Removable top of a drone's canopy, taken off at each battery change. Datum: craft's centre at the seam with the shell, z up, nose at −y, mm.
- At z 0 it continues the shell's outline: (±58.5,−185), (±93,−125), (±93,145), (±73,165).
- The shell's lip rises 8 inside it, set in 2.8 from the outer surface. Rain must not run in.
- Four posts at (±60,±125) end at z 36, with M3 threads.
- A sheet panel, 147 × 304 and centred at y −3, lies flat on top. It is screwed at the posts and at (±60,0) with M3.
- Nuts under the panel at (±37,±14) and a lead at its centre need free space below.
- Sun, rain and handling. 150 a year, with little money for tooling.

At 150 a year a single forming tool is cheaper than an injection mould, so the cap is vacuum-formed from ASA, which stands up to sunlight. The edge, window and holes are routed afterwards.

Forming asks for an even wall and faces that lean. The wall is 2 mm, and all sides slope inward from the seam to a flat roof 38 mm up, which rests on the posts. The steepest facets, at the nose corners, still lean about 6°, so the cap lifts off its tool.

It laps over the shell's 8 mm lip with 0.8 mm of play. Water runs down outside the joint, and the cap lifts away without jamming.

A window of 100 × 224 mm in the roof clears the nuts and the lead. The panel covers it with at least 23 mm of overlap all round. The screws sit outside the window, in six 3.4 mm holes.

The model, in CadQuery:

```python
"""Cap. The battery hatch, on four posts. Heights count from the ground: the seam, the brief's z 0, is at z = 466 here."""

from math import cos, radians, sin, tan
import cadquery as cq

CLEAR = {2: 2.4, 3: 3.4, 4: 4.5, 5: 5.5}
WALL = 2
NOSE_ANGLE = 60
CAP_SLOPE = 22
CREASE_R = 6
SHELL_LEVELS = [(297, 96, -204, 173, 25, 9), (355, 95, -203, 172, 25, 9), (466, 93, -185, 165, 34.5, 20)]
CAP_LEVELS = [SHELL_LEVELS[-1], (504, 74.5, -156, 150, 4, 4)]
CAP_WINDOW = (100, 224)
WINDOW_CORNER = 8
SEAM_Z = CAP_LEVELS[0][0]
ROOF_Z = CAP_LEVELS[1][0]
PANEL_SCREW_X = 60
PANEL_SCREW_Y = 125


def both_sides(spots):
    return [(side * x, *rest) for x, *rest in spots for side in (1, -1)]


def corners(width, length, y=0):
    return both_sides([(width / 2, y - length / 2), (width / 2, y + length / 2)])


def outline(points, inset=0):
    """A closed polygon, drawn in by inset."""
    wire = cq.Wire.makePolygon([cq.Vector(x, y, 0) for x, y in points], close=True)
    if inset:
        wire = wire.offset2D(-inset, "intersection")[0]
    return wire


def symmetric(side):
    return side + [(-x, y) for x, y in reversed(side)]


CAP_POSTS = corners(2 * PANEL_SCREW_X, 2 * PANEL_SCREW_Y)
PANEL_MIDDLE = both_sides([(PANEL_SCREW_X, 0)])


def tower(level, inset=0, z=None):
    height, half, nose, tail, nose_corner, tail_corner = level
    side = [(half - nose_corner, nose), (half, nose + nose_corner * tan(radians(NOSE_ANGLE))), (half, tail - tail_corner), (half - tail_corner, tail)]
    wire = outline(symmetric(side), inset=inset)
    wire = wire.fillet2D(CREASE_R - inset, wire.Vertices())
    return wire.translate(cq.Vector(0, 0, height if z is None else z))


def between(levels, z):
    """The level at the height z, on the slope through two levels."""
    low, high = levels
    return tuple(a + (b - a) * (z - low[0]) / (high[0] - low[0]) for a, b in zip(low, high))


def under_cap(z, depth):
    """The section at the height z that lies depth under the cap's sloping facets."""
    return tower(between(CAP_LEVELS, z + depth * sin(radians(CAP_SLOPE))), depth * cos(radians(CAP_SLOPE)), z)


def cap_room(run_on):
    return cq.Solid.makeLoft([under_cap(SEAM_Z - run_on, WALL), under_cap(ROOF_Z - WALL, WALL)], True)


def cap_window():
    return cq.Sketch().rect(*CAP_WINDOW).vertices().fillet(WINDOW_CORNER).reset()


cap = (
    cq.Workplane(obj=cq.Solid.makeLoft([tower(level) for level in CAP_LEVELS], True))
    .faces(">Z")
    .edges()
    .fillet(WALL)
    .cut(cq.Workplane(obj=cap_room(1)))
)
cap = (
    cap.copyWorkplane(cq.Workplane("XY", origin=(0, 0, ROOF_Z)))
    .placeSketch(cap_window())
    .cutBlind(-WALL)
    .pushPoints(CAP_POSTS + PANEL_MIDDLE)
    .hole(CLEAR[3], WALL)
)

result = cap
```
